Five hobby servos stand on the forearm of a prosthetic hand; design their seat. Origin on the forearm's axis at the wrist, y toward the elbow, z up.

It stands on a flat at z=21, with 2.9 mm screws at x=0, y=33, 65.5, 91, 123. A grommet 8.4 across pokes up at (0,133.4).

Servos: case 20×40.5, 27 deep under the lugs, shaft 10 from one end, lug holes 48×10. Leads leave the shaft end 21.5 below the lugs; plugs are 7.6×2.8. Front shafts: x=−21, 0, 21, y=39, lugs z=55.5. Rear: x=±21, y=117.3, z=48.5, shaft ends toward the elbow.

Plates, 3 thick, stand at y=19–22 and 76.5–79.5, feet z=36.5, screws x=±7, z=44. A clip's 2.2 mm screw enters at x=26, z=43. A guard rests at (0,114), z=59.2.

Lines pull each servo fingerward: a closing line with up to 67 N at the servo's rating and, for a moment, up to 191 N at stall; an opening line, on its smaller track, with up to 82 N and 234 N. Ten yearly.

Each servo hangs by its lugs between two cross walls or posts, 41.1 mm apart, which leaves 0.3 mm at each end of the case. The walls are 6.7 mm thick, so the lug screws sit near their middle.

The bed is printed in ABS, standing on its 2.5 mm floor. The front walls widen from 46 to 62 mm at 45°, and the windows in the middle walls end in points, so neither needs support.

The rear servos stand on separate posts. A low box between them, with 2.4 mm side walls up to z = 40, ties the posts together against the lines' pull. A niche 12 mm wide in its rear wall clears the grommet.

Slots 5 mm wide let each lead out, and the front ones leave 8.2 mm under the plate, so a plug passes upright. The front plate stands on a ledge 34 mm wide. A 7 mm post between the rear servos carries the guard.

CAD program (CadQuery, mm):

```python
"""Servo bed."""

import cadquery as cq

PLAY = 0.3
LEAD_IN = 0.5
CLEAR_D, PILOT_D, FINE_PILOT = 3.2, 2.3, 1.7  # for 2.9, 3 and 2.2 mm thread-forming screws
FLAT = 21
SERVO, SERVO_BELOW, SERVO_SHAFT = (20, 40.5, 36.5), 27, 10  # standard-size hobby servo: case; below its lugs; shaft from the end
SERVO_LUGS = (18, 54, 2.5)
SERVO_HOLES = (10, 48, 4.2)
GROMMET = (4.6, 3, 3, -21.5)
HORN_Z = (12.5, 14.5, 17)
PULLEY_H = 7.2
GUARD_GAP = 0.4
GUARD_Z = (10.7, 14.1, HORN_Z[2] + PULLEY_H + GUARD_GAP)  # above the servos' seat: underside, floor, and top, which stands past the pulley's upper rim
GUARD_POST = (7, 114)
SERVO_PITCH, FRONT_SEAT, REAR_SEAT = 21, 55.5, 48.5  # the second row stands lower, so that its lines pass under the first pulleys
BED_Y, BED_WALL, BED_FLOOR, BED_HALF, BED_FOOT, SERVO_PLAY = 22, 6.7, 2.5, 31, 23, 0.3
LEAD_SLOT, PLUG_WAY, LEDGE = 5, 8.2, 17  # a servo's plug passes upright through its slot, under the plate, which stands on a ledge
BAY = SERVO[1] + 2 * SERVO_PLAY
PLATE_T = 3
PLATE_FOOT = (28, 36.5)
MID_PLATE_Y = BED_Y + 2 * BED_WALL + BAY
REAR_BED_Y = MID_PLATE_Y + PLATE_T + PLAY
BED_END = REAR_BED_Y + 2 * BED_WALL + BAY
BED_SCREWS = (33, 65.5, 91, 123)  # close to the walls that lift
FLOOR_WINDOW = (13, 26, 13)  # two in the bed's floor, between its front screws: width, length, and distance from the middle
BED_WINDOWS, BED_SILL = [(-20, 10, 37), (0, 14, 31), (20, 10, 37)], 26  # pointed windows through the middle walls: x, width, height of the eaves; their sill
AISLE_WALL, AISLE_TOP, NICHE = 2.4, 40, (12, 128.8)  # a box between the rear servos ties their posts together, below the plate's screws; the niche for the grommet: width and front
PLATE_SCREW = (7, 44)
CLIP_SCREW = (26, 43)
STATION = {
    "Little": (-SERVO_PITCH, -1),
    "Ring": (-SERVO_PITCH, 1),
    "Middle": (0, 1),
    "Index": (SERVO_PITCH, 1),
    "Thumb": (SERVO_PITCH, -1),
}
TAP_MID = 9.5


def servo_place(across, row):
    inset = BED_WALL + SERVO_PLAY + SERVO_SHAFT
    origin = (across, BED_Y + inset, FRONT_SEAT) if row > 0 else (across, BED_END - inset, REAR_SEAT)
    return cq.Workplane(cq.Plane(origin=origin, xDir=(row, 0, 0), normal=(0, 0, 1)))


def lug_holes():
    return [(x * SERVO_HOLES[0] / 2, SERVO[1] / 2 - SERVO_SHAFT + y * SERVO_HOLES[1] / 2) for y in (-1, 1) for x in (-1, 1)]


def section_at(y):
    """Square to the forearm: x across, y up, z toward the fingers."""
    return cq.Workplane("XZ", origin=(0, y, 0))


def block(x, y, z, width, length, height):
    """A box centred across x, from y and z on."""
    return cq.Workplane("XY", origin=(x, y, z)).box(width, length, height, centered=(True, False, False))


def cut_led_bore(body, place, points, d, depth, lead=LEAD_IN):
    """Holes that run from the place along its -z, with a lead-in at their mouths."""
    return body.copyWorkplane(place).pushPoints(points).cskHole(d, d + 2 * lead, 90, depth)


slope = BED_HALF - BED_FOOT
front_wall = [(-BED_FOOT, FLAT), (BED_FOOT, FLAT), (BED_HALF, FLAT + slope), (BED_HALF, FRONT_SEAT), (-BED_HALF, FRONT_SEAT), (-BED_HALF, FLAT + slope)]
aisle, start = SERVO_PITCH - SERVO[0] / 2 - SERVO_PLAY, BED_Y - PLATE_T

bed = block(0, start, FLAT, 2 * BED_FOOT, REAR_BED_Y - start, BED_FLOOR)
bed = bed.union(block(0, start, FLAT, 2 * aisle, BED_END - start, BED_FLOOR))
floor_window = (
    cq.Workplane("XY", origin=(0, sum(BED_SCREWS[:2]) / 2, FLAT))
    .rect(*FLOOR_WINDOW[:2])
    .extrude(BED_FLOOR)
    .edges("|Z")
    .fillet(3)
)
for side in (-1, 1):
    bed = bed.cut(floor_window.translate((side * FLOOR_WINDOW[2], 0, 0)))

for y in (BED_Y + BED_WALL, MID_PLATE_Y):
    bed = bed.union(section_at(y).polyline(front_wall).close().extrude(BED_WALL))
bed = bed.union(block(0, start, FLAT, 2 * LEDGE, PLATE_T, PLATE_FOOT[1] - FLAT))
for side in (-1, 1):
    for y in (REAR_BED_Y, BED_END - BED_WALL):
        bed = bed.union(block(side * (aisle + BED_HALF) / 2, y, FLAT, BED_HALF - aisle, BED_WALL, REAR_SEAT - FLAT))

aisle_box = (
    cq.Workplane("XY", origin=(0, (REAR_BED_Y + BED_END) / 2, FLAT))
    .rect(2 * aisle, BED_END - REAR_BED_Y)
    .rect(2 * (aisle - AISLE_WALL), BAY - AISLE_WALL)
    .extrude(AISLE_TOP - FLAT)
)
bed = bed.union(aisle_box)
bed = bed.cut(block(0, NICHE[1], FLAT, NICHE[0], BED_WALL, AISLE_TOP - FLAT))

for x, width, eaves in BED_WINDOWS:
    window = [(x - width / 2, BED_SILL), (x + width / 2, BED_SILL), (x + width / 2, eaves), (x, eaves + width / 2), (x - width / 2, eaves)]
    bed = bed.cut(section_at(MID_PLATE_Y - BED_WALL).polyline(window).close().extrude(-3 * BED_WALL))

guard_post = (
    cq.Workplane("XY", origin=(0, GUARD_POST[1], FLAT))
    .circle(GUARD_POST[0] / 2)
    .extrude(REAR_SEAT + GUARD_Z[0] - FLAT)
)
bed = bed.union(guard_post)
post_top = cq.Workplane("XY", origin=(0, GUARD_POST[1], REAR_SEAT + GUARD_Z[0]))
bed = cut_led_bore(bed, post_top, [(0, 0)], PILOT_D, TAP_MID - 2)

for across, row in STATION.values():
    low = PLATE_FOOT[1] - PLUG_WAY - FRONT_SEAT if row > 0 else GROMMET[3] - LEAD_SLOT / 2
    lead_slot = (
        servo_place(across, row)
        .workplane(offset=low)
        .center(0, -SERVO_SHAFT - BED_WALL)
        .rect(LEAD_SLOT, 2 * BED_WALL)
        .extrude(2 * SERVO_BELOW)
    )
    bed = bed.cut(lead_slot)
    bed = cut_led_bore(bed, servo_place(across, row), lug_holes(), PILOT_D, TAP_MID - SERVO_LUGS[2] + 1.5)

for y in (BED_Y + BED_WALL, MID_PLATE_Y):
    plate_screws = [(side * PLATE_SCREW[0], PLATE_SCREW[1]) for side in (-1, 1)]
    bed = bed.cut(section_at(y).pushPoints(plate_screws).circle(PILOT_D / 2).extrude(BED_WALL))
bed = bed.cut(section_at(BED_Y).moveTo(*CLIP_SCREW).circle(FINE_PILOT / 2).extrude(-BED_WALL))
bed = bed.cut(
    cq.Workplane("XY", origin=(0, 0, FLAT))
    .pushPoints([(0, y) for y in BED_SCREWS])
    .circle(CLEAR_D / 2)
    .extrude(BED_FLOOR)
)

result = bed
```
